- The moving platform of a robot's lift. It carries a locker cabinet, 90 kg with its parcels.
- Datum: its centre; x across, y rearwards. The cabinet's middle stands at x = 37.
- It rises through an opening of 490 × 374 mm with 49 mm corners.
- Below: two rails with M6 threads at x = -120, 0 and 95, y = ±104; two guide posts with M8 threads at (-176, 138) and (176, -138), which must find their own place within 0.5 mm; an apron on M4 screws at x = 0 and ±160, y = ±165.
- Above: a steel riser on M5 screws at (±185, ±150), whose flat feet cover the posts' screws; a lock bridge on M6 screws at (±16, ±47).
- A 40 × 20 mm servo hangs through at x = 10, on M3 screws at ±25 and ±5 from its middle.
- Plugs pass at (0, -138), (-25, 132) and (27, 132).
- 200 a year.

Strength hardly matters here. The riser's feet stand close to the ends of the rails. Its side walls are 341 mm apart and the cabinet's middle lies 37 mm off the deck's, so the nearer foot takes 883 N × (170.5 + 37) / 341 = 537 N. At a lever of about 50 mm that is 27 N m across a 366 mm wide plate, or 7 MPa at 8 mm thickness. The threads and the sunk post screws set the thickness.

Those screws lie under the riser's feet, so their 4.4 mm heads must disappear. I mill flat seats 16 mm wide and 4.5 mm deep, which leaves 3.5 mm of plate beneath. The seats are flat, not conical, and the holes are 9 mm, so each post can shift 0.5 mm until it is tightened.

The outline, 482 × 366 mm with 45 mm corners, leaves 4 mm all round in the opening. 6061 plate is stiff, light and taps well. It is laser cut, then drilled and tapped in a jig, so rails, posts and lock share one reference, and powder coated. Three 22 mm holes let the cables' plugs pass.

The model, in CadQuery:

```python
"""Deck."""

import cadquery as cq

CLEAR = {3: 3.4, 4: 4.5, 5: 5.5, 6: 6.6, 8: 9}  # clearance holes, ISO 273 medium
DECK_T = 8
DECK = (482, 366, 45)
APRON_SCREWS = [(x, y) for x in (-160, 0, 160) for y in (-165, 165)]
RISER_Y = 181
RISER_T = 3
RISER_SCREW = (185, 150)
BRIDGE_SCREW = (16, 47)
SERVO = (40, 20, 37)
SERVO_X = 10
SERVO_HOLES = (25, 5)
DOCK_AT = (-25, 132)
DOCK_PITCH = 52
CAMERA_PLUG_IN = 37
DECK_CAMERA_Y = 2 * RISER_T - RISER_Y
RAIL_Y = 99
RAIL_T = 10
RAIL_SCREWS_X = (-120, 0, 95)
DECK_POSTS = [(-176, 138), (176, -138)]
POST_SEAT = (16, 4.5)  # a flat seat, on which each post floats 0.5 each way until it is tightened
LOOM_HOLE_D = 22
SIDES = (-1, 1)


def four(x, y, centre=(0, 0)):
    return [(centre[0] + i * x, centre[1] + j * y) for i in SIDES for j in SIDES]


def rounded(width, height, radius, centre=(0, 0)):
    return (
        cq.Workplane("XY")
        .center(*centre)
        .rect(width, height)
        .extrude(DECK_T)
        .edges("|Z")
        .fillet(radius)
    )


RAIL_SCREWS = [(x, side * (RAIL_Y + RAIL_T / 2)) for x in RAIL_SCREWS_X for side in SIDES]
DECK_CAMERA_PLUG = (0, DECK_CAMERA_Y + CAMERA_PLUG_IN)
SERVO_SCREWS, SERVO_CABLE_HOLE = four(*SERVO_HOLES, (SERVO_X, 0)), (DOCK_AT[0] + DOCK_PITCH, DOCK_AT[1])

result = (
    rounded(*DECK)
    .cut(rounded(SERVO[0] + 1, SERVO[1] + 1, 2, (SERVO_X, 0)))
    .faces(">Z")
    .workplane(origin=(0, 0, DECK_T))
    .pushPoints(RAIL_SCREWS)
    .hole(CLEAR[6])
    .pushPoints(DECK_POSTS)
    .cboreHole(CLEAR[8], *POST_SEAT)
    .pushPoints(APRON_SCREWS)
    .hole(4)
    .pushPoints(four(*RISER_SCREW))
    .hole(5)
    .pushPoints([DECK_CAMERA_PLUG, DOCK_AT, SERVO_CABLE_HOLE])
    .hole(LOOM_HOLE_D)
    .pushPoints(SERVO_SCREWS)
    .hole(3)
    .pushPoints(four(*BRIDGE_SCREW))
    .hole(6)
)
```
